One end of a robot's elbow shaft is held in the forearm's aluminium cheek by this part, which also closes the joint against dust; 300 are made a year. Measured along the shaft from the joint's middle plane, the bearing's inner ring (55 mm bore) ends at 58 mm, a lip seal for a 70 mm running surface sits from 59 to 69 mm, the cheek's 70 mm bore runs from 73 to 110 mm, and the 55 mm shaft ends at 92 mm. The cheek's outer face has a machined pad of 172 mm with six M10 threads on a 116 mm circle; the part carries 25 kN across the shaft, and must back the bearing's inner ring while the shaft is pressed in from the other side.

The part has four jobs on one axis: centre the shaft, carry its load into the cheek, give the seal a surface and back the bearing. One turned piece in C45 keeps them all concentric.

A 70 mm sleeve reaches from the cheek's face inward to 58 mm, where its end meets the bearing's inner ring. On the way it passes through the seal. Its 55 mm bore takes the shaft and leaves a 7.5 mm wall. Over the cheek's 37 mm, 25 kN presses on the aluminium with about 10 MPa.

The bore stops 0.2 mm beyond the shaft's end, so the sleeve meets the bearing before the shaft can bottom. The outer end stays solid and needs no separate lid.

The flange is 170 mm across, just inside the pad, and 14 mm thick, with six 11 mm holes, counterbored so that the screw heads do not stand out.

CAD program (FreeCAD, mm):

```python
"""Elbow cap."""

import math
import FreeCAD as App
import Part
from FreeCAD import Vector

LEAD_IN = 1
FIT = 0.03
CLEAR = {3: 3.4, 4: 4.5, 5: 5.5, 6: 6.6, 8: 9, 10: 11, 12: 13.5, 16: 17.5, 20: 22}
COUNTERBORE = {5: 10, 6: 11, 8: 14.5, 10: 18, 12: 20, 16: 26}


def polar(radius, angle):
    return radius * math.cos(math.radians(angle)), radius * math.sin(math.radians(angle))


def ring(pcd, count, first=0):
    return [polar(pcd / 2, first + 360 * k / count) for k in range(count)]


bore, land, seal, half = 55, 70, 10, 70  # 30211
SEAL_SINK = 1
SEAL_GAP = 1

face, cap_d, pcd, screw, reach = 110, 170, 116, 10, 92
CAP_T = 14
CAP_SCREWS = 6
END_PLAY = 0.2


def section(outside, inside, edge=LEAD_IN):
    """Half the section of a turned piece: steps (diameter, from z, to z) outside and inside, both rising, with its outer corners chamfered."""
    run = [Vector(d / 2, 0, z) for d, *ends in outside for z in ends]
    run += [Vector(d / 2, 0, z) for d, *ends in reversed(inside) for z in reversed(ends)]
    points = []
    for k, here in enumerate(run):
        come, go = here - run[k - 1], run[(k + 1) % len(run)] - here
        size = min(edge, come.Length / 3, go.Length / 3)
        if size > 0.1 and here.x > 0 and come.cross(go).y < 0:
            points += [here - come.normalize() * size, here + go.normalize() * size]
        else:
            points.append(here)
    return Part.Face(Part.makePolygon(points + points[:1]))


nose = half - SEAL_SINK - seal - SEAL_GAP
top = face + CAP_T
profile = section(
    [(land - FIT, nose, face), (cap_d, face, top)],
    [(bore, nose, reach + END_PLAY), (0, reach + END_PLAY, top)],
)
cap = profile.revolve(Vector(0, 0, 0), Vector(0, 0, 1), 360)

sink = screw + 0.5
holes = []
for x, y in ring(pcd, CAP_SCREWS):
    for d, depth in [(CLEAR[screw], CAP_T + 0.5), (COUNTERBORE[screw], sink)]:
        holes.append(Part.makeCylinder(d / 2, depth, Vector(x, y, top - depth)))
cap = cap.cut(holes).removeSplitter()

result = cap
Part.show(result)
```
